- Two of these carry the rubber buffers that catch a lifting column if it overruns its lowest position.
- Datum: the top face of a 19 mm steel support plate, and the axis of the ball screw that passes through it.
- The posts stand at x -16, y ±86, over 11 mm holes in the plate, which can be reached from below.
- Each buffer is 50 mm across and 50 high, with an M10 stud 28 long underneath. Its top must lie 138 mm above the plate.
- Beside the post is a brake plate whose edge lies at y 58. The support plate ends at y 135 and x ±45.
- An overrun at full speed presses each buffer in by 16 mm at 160 N/mm, so 2.6 kN straight down.
- Dry, closed space with some oil mist. 400 a year.

The height follows from the stack: 138 less the 50 mm buffer leaves 88 mm. The load is pure compression, so a plain round bar does the work. It is sawn to length, tapped at both ends and blackened, with nothing to turn on the outside.

At 40 mm across, the post supports the buffer's foot to within 5 mm of its rim and stays 8 mm clear of the brake plate. Round the threaded hole there are 1178 mm² of steel, so 2.6 kN makes only 2.2 MPa. The diameter is there to support the rubber, not for strength.

The upper M10 thread is 30 deep, 2 more than the stud, so the buffer pulls down on its face before the stud reaches the end of the thread. The lower thread is 20 deep. An M10 x 35 screw through the 19 mm plate fills 16 of it. The two holes end well apart, with solid bar between them.

CAD program (build123d, mm):

```python
"""Buffer post. z = 0 on the support plate's top face; x = y = 0 on the post's own axis, not the ball screw's."""

import math
from collections import namedtuple
from build123d import *

DECK_Z = 195
BED_T = 20
BED_Z = DECK_Z + BED_T
PLATE_STOCK, GRIND = 20, 0.5  # of the support plate, which is ground on both faces
GROUND_T = PLATE_STOCK - 2 * GRIND
NUT_Z = 375
FITTING_WASHER = (9, 24, 3)
SUPPORT_Z = BED_Z + FITTING_WASHER[2] + GROUND_T
BUFFER = (50, 50)
BUFFER_STUD = 28
BUFFER_POST = 40
UP = (Align.CENTER, Align.CENTER, Align.MIN)
Z = Vector(0, 0, 1)
PITCH = {3: 0.5, 4: 0.7, 5: 0.8, 6: 1, 8: 1.25, 10: 1.5, 12: 1.75, 16: 2}
POINT = math.tan(math.radians(20))  # of a 140 degree drill
Drill = namedtuple("Drill", "at along d depth blind tap pitch thread bore bore_depth cone ream", defaults=(False, 0, 0, 0, 0, 0, 0, False))


def plain(points, along, d, depth, **more):
    return [Drill(Vector(p), Vector(along), d, depth, **more) for p in points]


def tapped(points, along, m, thread, blind=False, pitch=0):
    pitch = pitch or PITCH[m]
    return plain(points, along, round(m - pitch + 0.01, 1), thread + 3 * pitch * blind, blind=blind, tap=m, pitch=pitch, thread=thread)


def chamfered(points):
    """Corners (a, b), or (a, b, size) where one is chamfered."""
    out = []
    for before, p, after in zip(points[-1:] + points[:-1], points, points[1:] + points[:1]):
        for q in (before, after) if len(p) > 2 else (None,):
            f = p[2] / math.dist(p[:2], q[:2]) if q else 0
            out.append((p[0] + f * (q[0] - p[0]), p[1] + f * (q[1] - p[1])) if q else p)
    return out


def outline(points, plane=Plane.XY):
    corners = chamfered(list(points))
    turn = sum(a[0] * b[1] - a[1] * b[0] for a, b in zip(corners, corners[1:] + corners[:1]))
    return plane * Face(Wire.make_polygon([(*p, 0) for p in (corners if turn > 0 else corners[::-1])]))


def section(profile):
    """Half section (radius, z) of a turned piece."""
    return outline(profile, Plane.XZ)


def drill(holes, over=0.0):
    """Cuts the holes in the piece that is being built. Threads are plain, at their major diameter."""
    tools = []
    for h in holes:
        r, lift = h.d / 2, 1 if h.cone else over
        mouth = ([(h.cone / 2 + lift, lift), (r, r - h.cone / 2)] if h.cone else [(h.bore / 2, lift), (h.bore / 2, -h.bore_depth), (r, -h.bore_depth)] if h.bore
                 else [(h.tap / 2, lift), (h.tap / 2, -h.thread), (r, -h.thread)] if h.tap and h.blind else [(h.tap / 2 or r, lift)])
        tool = Solid.revolve(section([(0, lift), *mouth, (mouth[-1][0], -h.depth), (0, -h.depth - POINT * r * h.blind)]), 360, Axis.Z)
        tools.append(tool.moved(Location(Plane(h.at, z_dir=-h.along))))
    add(tools, mode=Mode.SUBTRACT)


POST_H = NUT_Z - BUFFER[1] - SUPPORT_Z


def buffer_post_holes():
    return tapped([Z * POST_H], -Z, 10, BUFFER_STUD + 2, blind=True) + tapped([Z * 0], Z, 10, 20, blind=True)


with BuildPart() as post:
    Cylinder(BUFFER_POST / 2, POST_H, align=UP)
    drill(buffer_post_holes())

result = post.part
```
